- Protects the battery in a 35 kg humanoid robot's back when the robot falls backward from standing.
- Datum: the pack's back face and its lower edge. The pack is 140 wide and 84 high.
- Two rails flank the pack and end 3 mm behind its face. Their ends reach from 70.5 to 83 mm from the middle, 41 to 55 mm up. Each has an M3 thread at 78.5 mm from the middle, 48 mm up.
- Under the pack lies the edge of an 8 mm aluminium deck. A 3 mm thick strip of the pack's case, 104 wide, covers it.
- A stop button above the pack ends 3 mm behind the datum face. Its head, 146 to 176 mm up, sits in a well of the plastic back cover. The ground must not reach it first.
- The guard comes off with the hatch at each battery change, through an opening 170 wide and 129 high.
- 50 a year.

A fall's blow should go into the frame and not into the cells. A flat plate does this if it rests on the rails' ends and, through the case's strip, on the deck. It then stands 3 mm clear of the pack's face and can dent a little before it touches.

I cut it by laser from 2.5 mm 5052, which dents rather than cracks and needs no bending or tooling. Its outer face lies 5.5 mm behind the pack, 2.5 mm beyond the stop button's head. That keeps off ground that lies parallel to the plate. But the plate ends 75 mm below the head's middle, and ground that leans 2° toward the button takes up the 2.5 mm; then only the back cover guards it. Ground that lies across the cover's well clears the head by 3 mm, but whether the plastic holds in a fall must be tested.

It is 166 mm wide, so it covers the rails' ends fully and passes the opening with 2 mm on each side. Its 96 mm of height runs from 10 mm below the pack, over the deck's edge, to 2 mm above it. The corners are rounded by 8 mm for the hands that change the battery. Two 3.4 mm holes take the screws into the rails. How hard a blow it stands must be tested.

CAD program (FreeCAD, mm):

```python
"""Battery guard. x runs from the middle, y backward, z up; the pack's back face is at y = 70, its lower edge at z = 248."""

import FreeCAD as App
import Part
from FreeCAD import Vector

CLEARANCE = {2: 2.4, 2.5: 2.9, 3: 3.4, 4: 4.5, 5: 5.5}
DECK_Z = 240
DECK_BACK = 70
FRAME = 8  # thickness of the torso's plates
RAIL_Z = 296
BATTERY, BATTERY_FLANGE = (140, 108, 84), 3
GUARD, GUARD_HALF = 2.5, 83
HATCH_SCREWS = [(x, RAIL_Z) for x in (-78.5, 78.5)]
Y = Vector(0, 1, 0)


def symmetric(*corners):
    """An outline from its right half."""
    points = [Vector(x, 0, z) for x, z in corners]
    points += [Vector(-x, 0, z) for x, z in reversed(corners)]
    return Part.Face(Part.makePolygon(points + points[:1]))


GUARD_Y = DECK_BACK + BATTERY_FLANGE

profile = symmetric((60, DECK_Z - 2), (GUARD_HALF, RAIL_Z - 16), (GUARD_HALF, RAIL_Z + 16), (70, DECK_Z + FRAME + BATTERY[2] + 2))
piece = profile.translated(Y * GUARD_Y).extrude(Y * GUARD)

# Round the outline's corners
corner_edges = [e for e in piece.Edges if e.BoundBox.YLength > GUARD / 2]
piece = piece.makeFillet(8, corner_edges)

for x, z in HATCH_SCREWS:
    piece = piece.cut(Part.makeCylinder(CLEARANCE[3] / 2, GUARD + 2, Vector(x, GUARD_Y - 1, z), Y))

result = piece
Part.show(result)
```
